Fingers, dust and dropped screws must be kept out of a small belt drive at the end of a slide. Design its cover. Depths are from the face on which the drive's mounting plate is fixed.

- Plate: 175 x 62 mm with 3 mm corners, up to depth 1.5. From there to depth 6 it is 172.4 x 59.4 mm with 2.1 mm corners, and must locate the cover.
- The plate has four M2.5 threads, 83.9 mm to each side of its centre and 27.4 up and down.
- Screw heads and nut bars stand on the plate up to depth 11, some close to the corners.
- Two pulleys, 97.5 mm apart and centred on the plate to within 5 mm, reach depth 39. The belt round them is 41 mm high, flanges 42.
- The cover may reach depth 50 and must not overhang the plate's outline.
- It comes off for belt changes. 500 a year.

A deep, closed box at 500 a year can be pocketed from a 6061 billet, with no tooling to pay for. It is anodised.

The mouth has a 1.2 mm rim that slips over the plate's smaller step with 0.1 mm of play. This wide part goes to depth 12, past the nut bars and screw heads. From there the side walls are 3 mm, and a post fills each corner for the screws.

The pocket ends at depth 40, 1 mm beyond the pulleys. The back is crowned, from 42.5 mm deep at the ends to 45 in the middle, so it is at least about 2.5 mm thick. Its edge is rounded by 2 mm.

Screws from the back of the case would have to be about 40 mm long. Recesses in the corners bring their seats down to depth 21, so M2.5 x 20 screws reach the plate. The pocket's inner corners have 6 mm radii, so a stout cutter can reach the bottom.

CAD program (build123d, mm):

```python
"""Belt cover. Z = 0 is the face on which the plate is fixed, and depth runs along +Z. X = 0 is one pulley's axis; the plate's centre lies at X = 44.5."""

from build123d import *

METRIC = {2.5: (0.45, 2.9, 4.5, 2), 3: (0.5, 3.4, 5.5, 2.5), 4: (0.7, 4.5, 7, 3), 5: (0.8, 5.5, 8.5, 4), 6: (1, 6.6, 10, 5)}
RAIL_W = 86
CASE_W, CASE_H, CASE_R = 175, 62, 3
CASE_MIDDLE = (CASE_W - RAIL_W) / 2
CASE_DEPTH, CASE_CROWN, CASE_BLEND, CORNER_ROUND = 42.5, 2.5, 2, 2.2
CROWN_SPAN = CASE_W + 2
CORNER_REACH, CORNER_R, CORNER_SEAT = 8.4, 4.2, 21  # the cover screws' recesses
CORNER_SCREW, CORNER_INSET = 2.5, 3.6  # in line with the plate's threads
PLATE_LIP = 1.5
RIM_WALL, RIM_DEPTH, RIM_R, CASE_WALL, CASE_FLOOR, POCKET_R = 1.2, 12, 2.1, 3, 40, 6
SIDES = (-1, 1)
DOWN = (Align.CENTER, Align.CENTER, Align.MAX)


def grid(a, b, middle=0):
    """The corners of a rectangle."""
    return [(middle + s * a / 2, t * b / 2) for s in SIDES for t in SIDES]


CORNER_HOLES = grid(CASE_W - 2 * CORNER_INSET, CASE_H - 2 * CORNER_INSET, CASE_MIDDLE)


def blind(d, depth):
    Cylinder(d / 2, depth, align=DOWN, mode=Mode.SUBTRACT)


def near(shapes, *points):
    """The vertex or edge nearest to each point."""
    return [shapes.sort_by_distance(p)[0] for p in points]


def case_outline(inset=0, radius=CASE_R):
    with BuildSketch() as outline:
        with Locations((CASE_MIDDLE, 0)):
            RectangleRounded(CASE_W - 2 * inset, CASE_H - 2 * inset, radius)
    return outline.sketch


def back_outline():
    """The cover behind its screws' seats: a recess in each corner, with rounded edges."""
    with BuildSketch() as outline:
        with Locations((CASE_MIDDLE, 0)):
            Rectangle(CASE_W, CASE_H)
        with Locations(*grid(CASE_W, CASE_H, CASE_MIDDLE)):
            RectangleRounded(2 * CORNER_REACH, 2 * CORNER_REACH, CORNER_R, mode=Mode.SUBTRACT)
        edges = grid(CASE_W, CASE_H - 2 * CORNER_REACH, CASE_MIDDLE) + grid(CASE_W - 2 * CORNER_REACH, CASE_H, CASE_MIDDLE)
        fillet(near(outline.vertices(), *edges), CORNER_ROUND)
    return outline.sketch


def belt_room():
    """The deep pocket, which keeps a post in each corner."""
    post = CORNER_REACH + CASE_WALL
    with BuildSketch() as room:
        with Locations((CASE_MIDDLE, 0)):
            Rectangle(CASE_W - 2 * CASE_WALL, CASE_H - 2 * CASE_WALL)
        with Locations(*grid(CASE_W, CASE_H, CASE_MIDDLE)):
            RegularPolygon(1.9 * post, 4, mode=Mode.SUBTRACT)
        fillet(room.vertices(), POCKET_R)
    return room.sketch


with BuildPart() as cover:
    extrude(Plane.XY.offset(PLATE_LIP) * case_outline(), amount=CORNER_SEAT - PLATE_LIP)
    extrude(Plane.XY.offset(CORNER_SEAT) * back_outline(), amount=CASE_DEPTH, dir=(0, 0, 1))
    with BuildSketch(Plane.XZ):  # the crowned back
        with BuildLine():
            left, right = CASE_MIDDLE - CROWN_SPAN / 2, CASE_MIDDLE + CROWN_SPAN / 2
            ThreePointArc((left, CASE_DEPTH), (CASE_MIDDLE, CASE_DEPTH + CASE_CROWN), (right, CASE_DEPTH))
            Polyline((right, CASE_DEPTH), (right, 0), (left, 0), (left, CASE_DEPTH))
        make_face()
    extrude(amount=CASE_H, both=True, mode=Mode.INTERSECT)
    fillet(cover.faces().sort_by(Axis.Z)[-1].edges(), CASE_BLEND)
    extrude(case_outline(RIM_WALL, RIM_R), amount=RIM_DEPTH, mode=Mode.SUBTRACT)
    extrude(belt_room(), amount=CASE_FLOOR, dir=(0, 0, 1), mode=Mode.SUBTRACT)
    with Locations(*[(x, y, CORNER_SEAT) for x, y in CORNER_HOLES]):
        blind(METRIC[CORNER_SCREW][1], CORNER_SEAT - RIM_DEPTH)

result = cover.part
```
